- Shuts the open back of a prosthetic shank, carries two circuit boards, and ties the shank's lower end to a bridge across its back.
- Datum: u runs up the rear slope from the shank's end; x across, to the right as seen from outside.
- Shank, 60 mm wide: the edges slope for 135 mm, then stand upright along the bridge (22 mm, tilted 7.5 degrees from the slope), then lean forward another 11.6 degrees. A moving screw behind the first 35 mm above the bridge must be covered.
- M4 screws at x = ±8: at u = 4.5, and 13 mm above the bridge's lower edge.
- Inner board, 3 mm off: M3 at x = ±21.5, u = 44 and 98. Its transistors need cooling at u = 88. Five plugs at u = 30, centred on x = -18.6, -10.7, -2, 8.8 and 20.3, must be reached from outside.
- Outer board, 14 mm off: M3 at x = ±22.5, u = 89.5 and 126. A six-pin header joins the boards at u = 111.
- Hatch screws: M3 at x = ±23, u = 63. The hatch also hooks behind the lower edge of the plugs' window, over x = ±10.
- Pull along u: up to 2.2 kN. Five a year.

One sheet can be tie, board carrier and heat sink at once. 5052 bends without cracking and conducts heat, and cutting by laser needs no tool for five pieces.

The blank is 57 mm wide, a little narrower than the shank. Two bends of 7.5 and 11.6 degrees, with an inner radius of 2 mm, follow the shank's edges. The top flap runs 38 mm up over the moving screw.

The sheet is 2 mm thick. Its narrowest section is across the plug window, 42 x 21 mm, where two side strips of 7.5 mm and a web of 5 mm remain: 2,200 / 40 = 55 MPa in plain tension. The strip under the window also bends, since the screws sit further in than the side strips, and this is what the web is for. Without it, 1,100 N on a lever of 16.75 mm bend a section 15 mm deep and 2 mm thick to as much as 246 MPa, and 5052-H32 yields at about 190. What the side strips take off this bends them instead, and they are narrower. With 1,300 N in the web, it bears 1,300 / 10 = 130 MPa. Of the other 900 N the left side strip, further from the web, takes 524 N, and the strip under the window bends to 524 x 16.75 / 75 = 117 MPa. How the pull really divides, and how far the side strips bend, needs a load test.

The web runs from the window's lower to its upper edge, centred on x = 2.8 between two plugs, and corners of 3 mm widen its ends. It stands in the way of the hatch's hook, so the hatch's designer is asked for a gap in the hook, 10 mm wide and centred on x = 2.8. That leaves 7.8 mm of hook on one side and 2.2 mm on the other; without the gap the hatch doesn't go on.

Ten holes of 4.2 mm take pressed-in standoffs and nuts, since 2 mm of aluminium is too thin for a lasting M3 thread. The area at u = 88 stays whole, so a thermal pad can lie flat against it. A slot of 19 x 6 mm passes the header.

The model, in OpenSCAD:

```openscad
// Rear cover. It also ties the shank's lower end to the bridge, against the moment at toe-off, and takes the heat of the transistors.

$fn = 96;

CLEAR = 4.5;  // for M4
CLINCH_HOLE = 4.2;  // of M3 self-clinching nuts
DEPTH = 80;
FRONT = -30;
CALF = FRONT + DEPTH;
FRAME_END = -266;
FRAME_TOP = 22;
HEAD_REAR = 23;
BRIDGE_LOW = -132;  // what is left of the tube's rear wall
BRIDGE_HIGH = -110;
SLOPE = 7.5;  // of the rear edge under the calf
SLOPE_LENGTH = (BRIDGE_LOW - FRAME_END) / cos(SLOPE);
COVER_SCREW_X = 8;
BRIDGE_SCREW_Z = -119;
COVER_WIDTH = 57;
COVER_THICK = 2;
COVER_BEND = 2;
COVER_LOW = -3;
GUARD_LENGTH = 38;  // above the bridge the cover shuts in the ball screw
GUARD_SLOPE = atan2(CALF - HEAD_REAR, FRAME_TOP - BRIDGE_HIGH);
COVER_SCREW_U = 4.5;
WINDOW_U = 22.5;  // reaches the lower plugs
WINDOW = [42, 21];
WINDOW_WEB_X = 2.8;  // between two plugs, it keeps the strip under the window from bending too far; the hatch's hook needs a gap for it
WINDOW_WEB = 5;
THUMB_X = 23;
THUMB_U = 63;
MAIN_U = 75;
MAIN_HOLES = [for (x = [-21.5, 21.5], y = [-31, 23]) [x, y]];
PANEL_U = 112;
PANEL_HOLES = [for (x = [-22.5, 22.5], y = [-22.5, 14]) [x, y]];
HEADER_U = 111;  // joins the two boards through the cover
HEADER_PINS = 6;
HEADER_PITCH = 2.54;
COVER_BEND_U = SLOPE_LENGTH - COVER_BEND * tan(SLOPE / 2);
COVER_TAB = BRIDGE_HIGH - BRIDGE_LOW - (SLOPE_LENGTH - COVER_BEND_U) - COVER_BEND * tan(GUARD_SLOPE / 2);

LOW_CORNER = 2;
GUARD_CORNER = 4;
BEND_STEPS = 8;
eps = 0.01;

// One side of the bent sheet, at radius r from the centres of the bends, as [y, z]
function sheet_side(r) =
    let (
        end = SLOPE + GUARD_SLOPE,
        first = [COVER_BEND_U, -COVER_BEND],
        second = first + COVER_TAB * [cos(SLOPE), -sin(SLOPE)],
        tip = second + GUARD_LENGTH * [cos(end), -sin(end)]
    )
    concat(
        [[COVER_LOW, r - COVER_BEND]],
        [for (i = [0:BEND_STEPS]) let (a = SLOPE * i / BEND_STEPS) first + r * [sin(a), cos(a)]],
        [for (i = [0:BEND_STEPS]) let (a = SLOPE + GUARD_SLOPE * i / BEND_STEPS) second + r * [sin(a), cos(a)]],
        [tip + r * [sin(end), cos(end)]]
    );

module sheet() {
    inner = sheet_side(COVER_BEND);
    outer = sheet_side(COVER_BEND + COVER_THICK);
    rotate([90, 0, 90])
        linear_extrude(COVER_WIDTH, center = true)
            polygon(concat(inner, [for (i = [len(outer) - 1:-1:0]) outer[i]]));
}

// Places children on the flat that follows a bend
module past_bend(length, angle)
    translate([0, length, -COVER_BEND])
        rotate([-angle, 0, 0])
            translate([0, 0, COVER_BEND])
                children();

module punch()
    translate([0, 0, -eps])
        linear_extrude(COVER_THICK + 2 * eps)
            children();

module rounded_rectangle(size, r)
    offset(r) square([size[0] - 2 * r, size[1] - 2 * r], center = true);

// What rounding takes off a corner; the origin is the centre of the arc
module corner_waste(r)
    difference() {
        square(r + eps);
        circle(r);
    }

module face_cuts() {
    for (side = [0, 1])
        mirror([side, 0])
            translate([COVER_WIDTH / 2 - LOW_CORNER, COVER_LOW + LOW_CORNER])
                mirror([0, 1])
                    corner_waste(LOW_CORNER);
    for (x = [-COVER_SCREW_X, COVER_SCREW_X])
        translate([x, COVER_SCREW_U]) circle(d = CLEAR);
    for (p = concat(
            [[-THUMB_X, THUMB_U], [THUMB_X, THUMB_U]],
            [for (h = MAIN_HOLES) h + [0, MAIN_U]],
            [for (h = PANEL_HOLES) h + [0, PANEL_U]]))
        translate(p) circle(d = CLINCH_HOLE);
    for (span = [[-WINDOW[0] / 2, WINDOW_WEB_X - WINDOW_WEB / 2],
                 [WINDOW_WEB_X + WINDOW_WEB / 2, WINDOW[0] / 2]])  // on both sides of the web
        translate([(span[0] + span[1]) / 2, WINDOW_U])
            rounded_rectangle([span[1] - span[0], WINDOW[1]], 3);
    translate([0, HEADER_U])
        rounded_rectangle([HEADER_PINS * HEADER_PITCH + 4, 6], 1.5);
}

// The tab is the flat that lies on the bridge, between the bends.
module tab_cuts()
    for (x = [-COVER_SCREW_X, COVER_SCREW_X])
        translate([x, BRIDGE_SCREW_Z - BRIDGE_LOW - SLOPE_LENGTH + COVER_BEND_U])
            circle(d = CLEAR);

module guard_cuts()
    for (side = [0, 1])
        mirror([side, 0])
            translate([COVER_WIDTH / 2 - GUARD_CORNER, GUARD_LENGTH - GUARD_CORNER])
                corner_waste(GUARD_CORNER);

difference() {
    sheet();
    punch() face_cuts();
    past_bend(COVER_BEND_U, SLOPE) {
        punch() tab_cuts();
        past_bend(COVER_TAB, GUARD_SLOPE) punch() guard_cuts();
    }
}
```
